The drive base of an indoor delivery robot has two plates, one above the other. This post holds them apart.
- The lower plate's top face and the upper plate's underside are 137 mm apart. The plates are 3 and 4 mm thick, and each has a 5.5 mm hole on the post's axis.
- It carries up to 200 N downward, a quarter of the 785 N that the robot lifts, and helps to keep the upper plate from swaying when the robot brakes.
- At two of its places a swinging arm passes round it with a hole and tilts there, so the post must stay within 12 mm diameter over its whole length. Below and above the arm, a rubber buffer with a 10.1 mm bore is slipped over the post and glued to it.
- Floors are mopped, so it meets damp.
- One form for all places, 8,000 a year.

The arm's hole and the buffers' bore cap the diameter, so stiffness against sway has to come from the material. Steel is about three times as stiff as aluminium at the same size. I take 10 mm round bar, which fits the buffers and leaves 1 mm a side inside the arm's limit.

The 5.5 mm holes suit M5, so each end is drilled and tapped M5, with 13 mm of full thread and 4 mm more for the tap to run out. Round the thread, 59 mm² of steel remains; 200 N gives 3.4 MPa, so the load decides nothing.

The form is a plain cylinder, 137 long, with 0.5 mm chamfers. It is sawn, faced to length, then drilled and tapped. Both ends are alike, so it can't go in upside down. A free-cutting grade suits the tapping of 16,000 ends a year, and zinc plating deals with the damp.

CAD program (OpenSCAD, mm):

```openscad
// Long post.

$fn = 96;

BODY_Z = 30;
BASE_T = 3;
WELL_FACE = BODY_Z + BASE_T;
LONG_POST_D = 10;
DECK_Z = 170;

TAP_DRILL = 4.2;
THREAD_L = 13;
THREAD_RUNOUT = 4;
EDGE = 0.5;

d = LONG_POST_D;
length = DECK_Z - WELL_FACE;
m = 5;

function tapped_end(d, m) =
    let (r = d / 2, core = TAP_DRILL / 2, deep = THREAD_L + THREAD_RUNOUT)
    [
        [0, deep + 0.6 * core],
        [core, deep],
        [core, THREAD_L],
        [m / 2, THREAD_L],
        [m / 2, 0],
        [r - EDGE, 0],
        [r, EDGE]
    ];

end = tapped_end(d, m);

rotate_extrude()
    polygon(concat(
        end,
        [for (i = [len(end) - 1 : -1 : 0]) [end[i][0], length - end[i][1]]]
    ));
```
